A raised ridge sweeps along the right side of our multicopter's hull, and this job is its front length. It's trim: it carries its own weight, the air and the odd hand.

Measure from the floor, on the centreline 11 mm behind the centre of thrust, y forward. The hull side it sits on is a thin curved shell, about 323 mm from the centreline at y 540 and 375 mm at y 375, at a height of 180 mm. The ridge starts at y 588 as a low lip between heights 168 and 218. At y 252 it meets the next length, whose section there runs from height 104 to 202, with its crest at 169 standing about 37 mm off the hull. The line must run through that joint without a step. Don't pierce the hull. Keep it light, because this is an aircraft. We build six craft a year, with one of these on each.

Six pieces a year with a double-curved back face don't justify a mould, so this is powder-printed PA12, sanded and painted.

It is a hollow ridge, open toward the hull, with a wall 1.8 mm thick at the crest, measured level. Square to the sloping lower flank it thins to about 1.1 mm just under the crest, which still prints in PA12 but leaves little to sand away. Both long edges end in feet 4 mm high that follow the hull at a 0.15 mm glue line, so it is bonded on and the hull needs no holes. The section is lofted through fifteen stations between the front lip and the joint, which keeps the crest line smooth.

Two 3 mm webs stop a hand from pressing the ridge flat. One is at mid-length; the other sits 2 mm inside the rear end, where it holds the section true at the joint. Both stay 1.5 mm clear of the glue face, so only the long edges and the front wall are bonded to the hull and no web holds them off it. The rear end stops half a glue line short of the joint, to be bonded to the next length.

A 3 mm wall closes the front end and reaches the glue face, as the feet do. Without it a mouth about 42 mm high and 6 mm deep faces the air, and rain that gets in can't drain, because the bonded lower edge runs up to 64 mm below the lip. The wall adds about 0.4 g. Run the glue across it from foot to foot, so that it seals.

The part in FreeCAD (millimetres):

```python
"""Right front blade. One length of the hollow ridge that sweeps along the hull's side; both its edges and its front wall are bonded to the hull, and its rear end to the next length."""

import math
import FreeCAD as App
import Part
from FreeCAD import Vector

BOND = 0.15  # glue line
BLADE = [(588, 168, 196, 218, 6), (520, 112, 152, 180, 15), (400, 104, 152, 182, 25), (250, 104, 168, 200, 39), (100, 106, 190, 228, 50),
         (-50, 116, 226, 270, 58), (-200, 146, 286, 336, 46), (-330, 208, 340, 386, 24), (-420, 312, 368, 398, 6)]
BLADE_PARTS, BLADE_WALL, BLADE_FOOT = ("front", "middle", "rear"), 1.8, 4  # three lengths
BLADE_WEB, WEB_GAP = 3, 1.5
FAR = 3000
RIM = [(0, 1272, 474), (52, 1268, 474), (80, 1220, 474), (128, 930, 474), (273, 660, 474), (324, 571, 474), (399, 370, 474), (425, 150, 474), (412, -70, 474), (372, -240, 474), (340, -414, 474), (325, -580, 549), (143, -722, 620), (52, -830, 674), (0, -834, 676)]
HULL_LOOPS = [  # from the flat belly up to the rim
    [(0, 615, 85), (110, 615, 85), (135, 610, 85), (190, 580, 85), (261, 540, 85), (284, 518, 85), (307, 381, 85), (310, 200, 85), (305, 80, 85), (300, 50, 85), (295, 20, 85), (290, -5, 85), (270, -10, 85), (130, -10, 85), (0, -10, 85)],
    [(0, 665, 85), (130, 665, 85), (155, 659, 85), (210, 614, 85), (273, 561, 85), (295, 531, 85), (333, 383, 85), (345, 190, 85), (335, 40, 85), (328, 0, 85), (320, -31, 85), (312, -51, 85), (290, -53, 85), (140, -55, 85), (0, -55, 85)],
    [(0, 700, 85), (140, 700, 85), (168, 692, 85), (223, 633, 85), (279, 577, 85), (304, 544, 85), (357, 384, 86), (372, 180, 88), (358, 20, 92), (340, -79, 100), (323, -249, 132), (299, -392, 159), (289, -400, 164), (141, -398, 163), (0, -375, 156)],
    [(0, 738, 110), (136, 738, 110), (164, 724, 110), (224, 656, 109), (292, 593, 104), (323, 555, 100), (375, 381, 111), (392, 170, 120), (378, 10, 126), (351, -100, 132), (332, -270, 156), (319, -414, 183), (288, -430, 168), (140, -431, 173), (0, -433, 169)],
    [(0, 840, 182), (116, 840, 182), (141, 819, 182), (206, 708, 183), (279, 615, 181), (319, 563, 175), (381, 380, 181), (404, 165, 184), (390, -10, 186), (358, -150, 190), (331, -312, 194), (319, -428, 197), (290, -442, 196), (135, -440, 196), (0, -440, 196)],
    [(0, 975, 275), (90, 975, 275), (113, 945, 275), (167, 780, 275), (279, 634, 275), (319, 565, 275), (388, 376, 275), (412, 160, 275), (398, -35, 275), (364, -190, 275), (335, -361, 278), (305, -453, 280), (262, -462, 284), (125, -464, 288), (0, -464, 288)],
    [(0, 1030, 312), (76, 1030, 312), (101, 996, 312), (152, 810, 312), (278, 640, 312), (320, 567, 312), (390, 375, 312), (415, 158, 312), (401, -45, 312), (366, -205, 312), (334, -385, 308), (304, -497, 306), (248, -518, 306), (120, -515, 310), (0, -500, 312)],
    [(0, 1125, 380), (58, 1123, 380), (82, 1083, 380), (127, 865, 380), (274, 650, 380), (322, 568, 380), (394, 373, 380), (420, 155, 380), (406, -60, 380), (369, -228, 380), (334, -404, 372), (312, -576, 362), (229, -635, 362), (110, -650, 366), (0, -645, 368)],
    [(0, 1222, 446), (50, 1219, 446), (72, 1174, 446), (117, 912, 446), (273, 657, 446), (324, 570, 446), (397, 371, 446), (424, 151, 446), (410, -68, 446), (371, -238, 446), (336, -411, 440), (319, -582, 465), (171, -687, 505), (70, -758, 535), (0, -762, 536)],
    RIM]


def corner(before, at, after, radius):
    """Start, middle and end of the arc that rounds a corner."""
    u, v = (before - at).normalize(), (after - at).normalize()
    half = u.getAngle(v) / 2
    return at + u * (radius / math.tan(half)), at + (u + v).normalize() * (radius / math.sin(half) - radius), at + v * (radius / math.tan(half))


def path(points, radii):
    """A closed wire of straights between the points, with each corner rounded by its radius."""
    count = len(points)
    turns = [corner(points[k - 1], p, points[(k + 1) % count], r) if r else (p, None, p) for k, (p, r) in enumerate(zip(points, radii))]
    edges = []
    for k, (start, middle, end) in enumerate(turns):
        if middle is not None:
            edges.append(Part.Arc(start, middle, end).toShape())
        edges.append(Part.LineSegment(end, turns[(k + 1) % count][0]).toShape())
    return Part.Wire(edges)


def outline(corners, y):
    """A wire across the hull at y, from corners (x, z, radius)."""
    if sum(a[0] * b[1] - b[0] * a[1] for a, b in zip(corners, corners[1:] + corners[:1])) < 0:
        corners = corners[::-1]
    return path([Vector(c[0], y, c[1]) for c in corners], [c[2] for c in corners])


def refine(points, steps, closed):
    """Points on the cubic B-spline that the given points guide."""
    spans = len(points) - (not closed)
    points = [points[-1], *points, *points[:2]] if closed else [onward(points[0], points[1]), *points, onward(points[-1], points[-2])]
    fine = []
    for k in range(spans * steps + (not closed)):
        span = min(k // steps, spans - 1)
        t = k / steps - span
        weights = ((1 - t) ** 3, 3 * t**3 - 6 * t**2 + 4, -3 * t**3 + 3 * t**2 + 3 * t + 1, t**3)
        fine.append(tuple(sum(w * p[i] for w, p in zip(weights, points[span:])) / 6 for i in range(3)))
    return fine


def onward(last, before):
    return tuple(2 * a - b for a, b in zip(last, before))


def sections(out):
    """Closed curves round the hull, from its flat middle to a little past the rim, so far outside the lines."""
    steps, fine = 3, 4
    loops = HULL_LOOPS + [[onward(p, q) for p, q in zip(HULL_LOOPS[-1], HULL_LOOPS[-2])]]
    rounds = [refine(loop + [(-x, y, z) for x, y, z in loop[-2:0:-1]], steps * fine, True) for loop in loops]
    ribs = [refine(rib, steps * fine, False) for rib in zip(*rounds)]
    curves, last = [], len(ribs[0]) - 1
    for j in range(0, last + 1, fine):
        points = []
        for i in range(0, len(ribs), fine):
            across = Vector(*ribs[i + 1][j]) - Vector(*ribs[i - 1][j])
            along = Vector(*ribs[i][min(j + 1, last)]) - Vector(*ribs[i][max(j - 1, 0)])
            points.append(Vector(*ribs[i][j]) - across.cross(along).normalize() * out)
        if j == 0:
            points = [Vector(p.x, p.y, loops[0][0][2] - out) for p in points]
        curves.append(points)
    return curves


def handles(a, b, c, d):
    """The guide points of the cubic through four points."""
    return [a, (b * 18 - a * 5 - c * 9 + d * 2) * (1 / 6), (c * 18 - d * 5 - b * 9 + a * 2) * (1 / 6), d]


def spans(curve):
    return [handles(*(curve + curve[:1])[k:k + 4]) for k in range(0, len(curve), 3)]


def surface(out):
    """The side, as smooth patches through the sections, each with its guide points."""
    curves = sections(out)
    patches = []
    for k in range(0, len(curves) - 1, 3):
        for net in zip(*map(spans, curves[k:k + 4])):
            poles = [handles(*rib) for rib in zip(*net)]
            patch = Part.BezierSurface()
            patch.increase(3, 3)
            for i, row in enumerate(poles):
                for j, pole in enumerate(row):
                    patch.setPole(i + 1, j + 1, pole)
            patches.append((patch, [pole for row in poles for pole in row]))
    return patches


hull = surface(BOND)


def on_skin(y, z):
    """The x at which a line from the right meets the skin."""
    line = Part.Line(Vector(FAR, y, z), Vector(0, y, z))
    hits = []
    for patch, poles in hull:  # a patch lies within the box round its guide points
        ys, zs = [p.y for p in poles], [p.z for p in poles]
        if max(p.x for p in poles) > 0 and min(ys) <= y <= max(ys) and min(zs) <= z <= max(zs):
            hits += [point.X for point in line.intersectCS(patch)[0]]
    return max(hits)


def blade_section(y, web=False, end=False):
    """The side blade's wall at y, or a web across it, clear of the hull, or an end wall, which reaches the glue face."""
    rows = [p + q[:2] for p, q in zip(refine([row[:3] for row in BLADE], 20, False), refine([(*row[3:], 0) for row in BLADE], 20, False))]
    a, b = next((a, b) for a, b in zip(rows, rows[1:]) if b[0] <= y)
    _, low, crest, top, out = (p + (q - p) * (y - a[0]) / (b[0] - a[0]) for p, q in zip(a, b))

    def at(z, off=0.0, radius=0):
        return on_skin(y, z) + off, z, radius

    if end:  # its rim lies within the blade's wall and feet; glue fills the small notch beside each foot
        inset = BLADE_FOOT + 0.5
        corners = [at(low + BLADE_FOOT / 2, BLADE_WALL / 2), at(crest, out + BLADE_WALL / 2, 7), at(top - BLADE_FOOT / 2, BLADE_WALL / 2),
                   *[at(top - inset - (top - low - 2 * inset) * k / 5) for k in range(6)]]
    elif web:
        corners = [at(low + 4, WEB_GAP), at(crest, out, 6), *[at(top - 4 - (top - low - 8) * k / 5, WEB_GAP) for k in range(5)]]
    else:
        corners = [at(low), at(low, BLADE_WALL), at(crest, out + BLADE_WALL, 8), at(top, BLADE_WALL), at(top), at(top - BLADE_FOOT), at(top - BLADE_FOOT, 0.5),
                   at(crest - 0.5, out, 7), at(low + BLADE_FOOT, 0.5), at(low + BLADE_FOOT)]
    return outline(corners, y)


def loft(wires):
    return Part.makeLoft(wires, True, False, False, 8)


length = 0
side = 1

span, stations = (BLADE[0][0] - BLADE[-1][0]) / len(BLADE_PARTS), 14
front, rear = BLADE[0][0] - length * span - BOND / 2, BLADE[0][0] - (length + 1) * span + BOND / 2
webs = [front - 2] * (length > 0) + [(front + rear) / 2] + [rear + BLADE_WEB + 2] * (length < len(BLADE_PARTS) - 1)
blade = loft([blade_section(front + (rear - front) * k / stations) for k in range(stations + 1)])
if length == 0:  # keeps air and rain out of the front end
    blade = blade.fuse(loft([blade_section(front, end=True), blade_section(front - BLADE_WEB, end=True)])).removeSplitter()
for y in webs:
    blade = blade.fuse(loft([blade_section(y, True), blade_section(y - BLADE_WEB, True)])).removeSplitter()
if side < 0:
    blade = blade.mirror(Vector(0, 0, 0), Vector(1, 0, 0))

result = blade
Part.show(result)
```
